Needed: the outer shell of a silencer on a blower's pressure side, 3,000 a year. It holds the sound-absorbing parts and carries the hose port at its far end. Positions are from the air axis at the blower end.

- It seats over a 0.5 mm gasket on a flat face, 100 × 76 mm, with flat sides and roof and a shallow keel. A pilot of the same form, 93.6 × 69.6 mm, stands 3.5 mm into the shell.
- Inside go a perforated tube, 52 mm in outside diameter, and the foam round it. Both are 173 mm long and follow the pilot.
- A port flange with a 50 mm opening is clamped on the far end over a flat gasket.
- Two M6 tie screws run through the shell from flange to seat, 82 mm apart and 18° from the width. They pull 8 kN each.
- Air pressure reaches 50 kPa.
- The metal may reach 110 °C.

The shell is a deep cup that must be airtight and stand 16 kN of clamping. It is die cast in A380, and the form is open at one end so that a single core shapes the inside.

The inside is 177 mm deep. That takes 3.5 mm of pilot and 173 mm of tube and foam, with 0.5 mm to spare. A 5 mm end wall makes the length 182 mm.

Walls are 3 mm. Near the narrow end they measure about 270 mm round, so clamping gives 16,000 / (270 × 3) = 20 MPa. Air pressure on the 58 mm wide roof adds about 0.05 × 58² / (2 × 3²) = 9 MPa. Both are low for this alloy.

Inside and outside lean by 1°, which frees the casting and keeps the wall even. The narrowing also grips the foam toward the far end.

The mouth is 94 × 70 mm, 0.2 mm clear of the pilot all round. Both ends are faced for their gaskets, and the end wall has two 6.6 mm holes for the tie screws.

The part in CadQuery (millimetres):

```python
"""Outlet casing."""

from math import radians, tan
import cadquery as cq

STOCK = 0.6
CLEAR = {5: 5.5, 6: 6.6, 8: 9}
PORT_R = 25
SECTION = [(50, 23, 6), (29, 37, 6), (-29, 37, 6), (-50, 23, 6), (-50, -23, 6), (0, -41, 30), (50, -23, 6)]
CASING_L, CASING_WALL, CASING_END, TIE_R, TIE_ANGLE = 182, 3, 5, 41, 18
CASING_DEPTH = CASING_L - CASING_END


def outline(points):
    """A face through (x, y) corners; a third number rounds that corner."""
    corners = [p[:2] for p in points]
    sketch = cq.Sketch().polygon(corners + corners[:1])
    for x, y, r in points:
        sketch = sketch.reset().vertices(cq.selectors.NearestToPointSelector((x, y, 0))).fillet(r)
    return sketch.reset()


def drafted(sketch, root, tip, angle):
    """The sketch, drawn from z = root to z = tip and narrowing on the way."""
    return cq.Workplane("XY").placeSketch(sketch).extrude(tip - root, taper=angle).translate((0, 0, root))


def casing_mouth():
    """The corners of a casing's inside at its open end."""
    corners, inset, points = [], CASING_WALL, [cq.Vector(x, y, 0) for x, y, _ in SECTION]
    for before, at, after, (_, _, r) in zip(points[-1:] + points, points, points[1:] + points[:1], SECTION):
        a, b = (cq.Vector(0, 0, 1).cross(side).normalized() for side in (at - before, after - at))
        corner = at + (a + b) * (inset / (1 + a.dot(b)))
        corners.append((corner.x, corner.y, r + 1.5 - inset))
    return corners


# the casting, with stock on both ends
casting = drafted(outline(SECTION), -STOCK, CASING_L + STOCK, 1).faces(">Z").edges().fillet(1.5)
pocket = drafted(outline(casing_mouth()), -STOCK, CASING_DEPTH, 1).faces(">Z").edges().fillet(1.2)
port_h = CASING_END + STOCK
port = cq.Solid.makeCone(PORT_R, PORT_R + port_h * tan(radians(3)), port_h, pnt=cq.Vector(0, 0, CASING_DEPTH))
casting = casting.cut(pocket).cut(cq.Workplane(obj=port))

# both ends faced, then the tie screws' holes
result = (
    casting.intersect(cq.Workplane("XY").circle(65).extrude(CASING_L))
    .copyWorkplane(cq.Workplane("XY", origin=(0, 0, CASING_L)))
    .polarArray(TIE_R, TIE_ANGLE, 360, 2)
    .hole(CLEAR[6])
)
```
